A toothed belt pulls with 200 N on the 8 mm shaft of a stepper motor, and this bracket holds the shaft's free end. Take the shaft's axis at floor level as datum, with the belt pulling toward -x, 10.5 mm up; the motor's own front bearing lies about 12 mm below the floor. The pulley's flanges are 23 mm across and end 19 mm up, and the shaft ends 25 to 27 mm up. A bearing of 8 x 16 x 5 mm is to be used, and the floor has two M4 threads at x = 27, y = ±5.5. At the end of its travel a carriage plate, from 20 to 26 mm up, comes over the pulley with an open slot 23 mm wide, under a cover whose lower side is 29 mm up. 900 a year.

With the bearing from 20 to 25 mm up, it takes 200 x 22.5 / 34.5 = 130 N, and the motor is left with 70 N.

The bracket is an arm on one foot, standing behind the pulley where the belt does not run. The foot starts at x = 20, which clears the flange by 8.5 mm, and is 14 mm deep and 21 mm wide. The pull bends it with 130 x 22.5 = 2.9 N m, only about 4 MPa. The 21 mm width leaves 1 mm to either side in the carriage's slot, and the top at 27 mm leaves 2 mm under the cover.

It is milled from 6061 block, with foot and bearing seat cut in one set-up so that they are square. The bearing is pressed in from below against a 1 mm lip; the hole above stays open for the longer shaft. Screw holes of 4.5 mm let the bracket centre itself on the shaft before it is tightened, and the heads are sunk.

The model, in FreeCAD:

```python
"""Pulley bracket. Reaches over the motor's pulley and bears the shaft's end, so that the belt pulls between two bearings. It centres itself on the shaft."""

import FreeCAD as App
import Part
from FreeCAD import Vector

BLOCK_TOP = 20
OUTRIGGER_R, OUTRIGGER_FOOT, OUTRIGGER_TOP, OUTRIGGER_SEAT, OUTRIGGER_BEARING = 10.5, (20, 34), 27, 19.5, (8, 16, 5)  # bearing 688
OUTRIGGER_BORE = OUTRIGGER_BEARING[1] - 0.01
OUTRIGGER_SCREWS = [(27, y) for y in (-5.5, 5.5)]
CLEAR = {3: 3.4, 4: 4.5, 5: 5.5, 6: 6.6, 8: 9}
COUNTERBORE = {3: 6, 4: 8, 5: 9.5}
UP = Vector(0, 0, 1)
DOWN = Vector(0, 0, -1)


def level(points, z):
    return [Vector(x, y, z) for x, y in points]


def block(x0, x1, y0, y1, z0, z1):
    return Part.makeBox(x1 - x0, y1 - y0, z1 - z0, Vector(x0, y0, z0))


def holes(shape, points, way, d, depth):
    for p in points:
        shape = shape.cut(Part.makeCylinder(d / 2, depth, p, way * -1))
    return shape


def counterbored(shape, points, way, m, depth, sink):
    shape = holes(shape, points, way, CLEAR[m], depth)
    return holes(shape, points, way, COUNTERBORE[m], sink)


def lead_in(shape, points, way, d, size=0.5):
    for p in points:
        shape = shape.cut(Part.makeCone(d / 2 + size, d / 2, size, p, way * -1))
    return shape


_, outside, width = OUTRIGGER_BEARING
near_left, near_right, far_right, far_left = level(
    [(0, -OUTRIGGER_R), (OUTRIGGER_FOOT[1], -OUTRIGGER_R), (OUTRIGGER_FOOT[1], OUTRIGGER_R), (0, OUTRIGGER_R)],
    BLOCK_TOP,
)
outline = Part.Wire([
    Part.LineSegment(near_left, near_right).toShape(),
    Part.LineSegment(near_right, far_right).toShape(),
    Part.LineSegment(far_right, far_left).toShape(),
    Part.Arc(far_left, Vector(-OUTRIGGER_R, 0, BLOCK_TOP), near_left).toShape(),
])
bracket = Part.Face(outline).extrude(Vector(0, 0, OUTRIGGER_TOP - BLOCK_TOP))
bracket = bracket.fuse(block(*OUTRIGGER_FOOT, -OUTRIGGER_R, OUTRIGGER_R, 0, BLOCK_TOP)).removeSplitter()

shaft = [Vector(0, 0, BLOCK_TOP)]
bracket = holes(bracket, shaft, DOWN, OUTRIGGER_BORE, width)
bracket = lead_in(bracket, shaft, DOWN, OUTRIGGER_BORE, 0.3)
bracket = holes(bracket, shaft, DOWN, outside - 2, OUTRIGGER_TOP - BLOCK_TOP)
bracket = counterbored(bracket, level(OUTRIGGER_SCREWS, OUTRIGGER_TOP), UP, 4, OUTRIGGER_TOP, OUTRIGGER_TOP - OUTRIGGER_SEAT)

result = bracket
Part.show(result)
```
